Each of these arms holds one front motor of a small quadcopter, and the same piece must serve left and right. From the motor's axis, with x outward along the arm, two M2 screws clamp the root between flat plates at x = −57 and −49; the upper plate reaches out to x = −44.7. The arm lies 5° forward of abeam, and its inner screw is 12.75 mm from the aircraft's centre line, where the opposite arm begins. The motor takes four M2 screws on a 9 or 12 mm circle, at 45° to the arm, and has a shaft clip up to 4 mm across that needs room. It pulls up with 4 N. Crashes break arms, so they are also spares; kits alone take 2,000 a year.

A piece that serves both sides has to work turned over, so it is flat, with plain holes and no countersinks. I rout it from 3.5 mm phenolic laminate with the sheet's fibres along the arm.

The weakest section is at the outer root screw. The moment is at most 4 x 49 = 196 N mm and the net width 7.5 − 2.1 = 5.4 mm, so the stress is 196 / (5.4 x 3.5² / 6) = 18 MPa. The tip bends about 0.6 mm, taking 8 GPa for the laminate.

The blade tapers from 8 mm at the root towards 6.6 mm at the neck, as the moment falls, and 6 mm radii lead into the motor pad. Four radial slots, 2.2 mm wide, take either screw circle, and a 4.4 mm hole clears the shaft clip. The root is cut at 5° and ends 0.2 mm short of the centre line, so opposite arms don't touch.

The part in build123d (millimetres):

```python
"""Front arm."""

import math
from build123d import *

ARM_T = 3.5
CLEAR_D = 2.2
ROOT_HOLE_D = 2.1  # close fit, against play in the arms
POST_X = 12.75
FRONT_SWEEP, FRONT_LENGTH = -5, 57  # length: inner screw to motor
REAR_LENGTH = 81.3
ROOT_PITCH = 8
ROOT_HALF, NECK_HALF, NECK_X = 4, 3.3, -12
ROOT_GAP = 0.2  # each front root ends this far from the centre line
REAR_ROOT = [(-2, ROOT_HALF), (-6.5, 1.5)]  # the rear arm's root, from its inner screw; not used here
PAD = [(-4.8, -8.5), (0, -5.9), (4.3, -8.1), (6, -7.4), (15, 4.2), (14.2, 6.3), (11.4, 7.9), (7.7, 6.3), (4.3, 8.1), (0, 5.9), (-4.8, 8.5)]
PAD_R, NECK_R = 1.6, 6
SHAFT_HOLE_D = 4.4
MOTOR_CIRCLES = (9, 12)  # motor standards 9 mm and 12 mm, M2
MOTOR_SLOT = tuple(d / 2 for d in MOTOR_CIRCLES)


def diagonal_slots(radii, width):
    """Four radial slots at 45 degrees, which take two hole patterns."""
    with BuildSketch(mode=Mode.PRIVATE) as shape:
        with PolarLocations(sum(radii) / 2, 4, 45):
            SlotCenterToCenter(radii[1] - radii[0], width)
    return shape.sketch


def arm_outline(front):
    length = FRONT_LENGTH if front else REAR_LENGTH
    if front:
        sweep = math.radians(FRONT_SWEEP)
        root = [(-(POST_X - ROOT_GAP) / math.cos(sweep) - y * math.tan(sweep), y) for y in (ROOT_HALF, -ROOT_HALF)]
    else:
        root = REAR_ROOT + [(x, -y) for x, y in reversed(REAR_ROOT)]
    with BuildSketch(mode=Mode.PRIVATE) as shape:
        Polygon(*[(x - length, y) for x, y in root], (NECK_X, -NECK_HALF), *PAD, (NECK_X, NECK_HALF), align=None)
        neck = shape.vertices().filter_by_position(Axis.X, NECK_X - 1, NECK_X + 1)
        fillet([v for v in shape.vertices() if v not in neck], PAD_R)
        fillet(shape.vertices().filter_by_position(Axis.X, NECK_X - 1, NECK_X + 1), NECK_R)
    return shape.sketch


def root_holes(front):
    length = FRONT_LENGTH if front else REAR_LENGTH
    return [(-length, 0), (ROOT_PITCH - length, 0)]


front = True

with BuildPart() as blade:
    extrude(arm_outline(front), ARM_T)
    extrude(diagonal_slots(MOTOR_SLOT, CLEAR_D), ARM_T, mode=Mode.SUBTRACT)
    Hole(SHAFT_HOLE_D / 2)
    with Locations(*root_holes(front)):
        Hole(ROOT_HOLE_D / 2)

result = blade.part
```
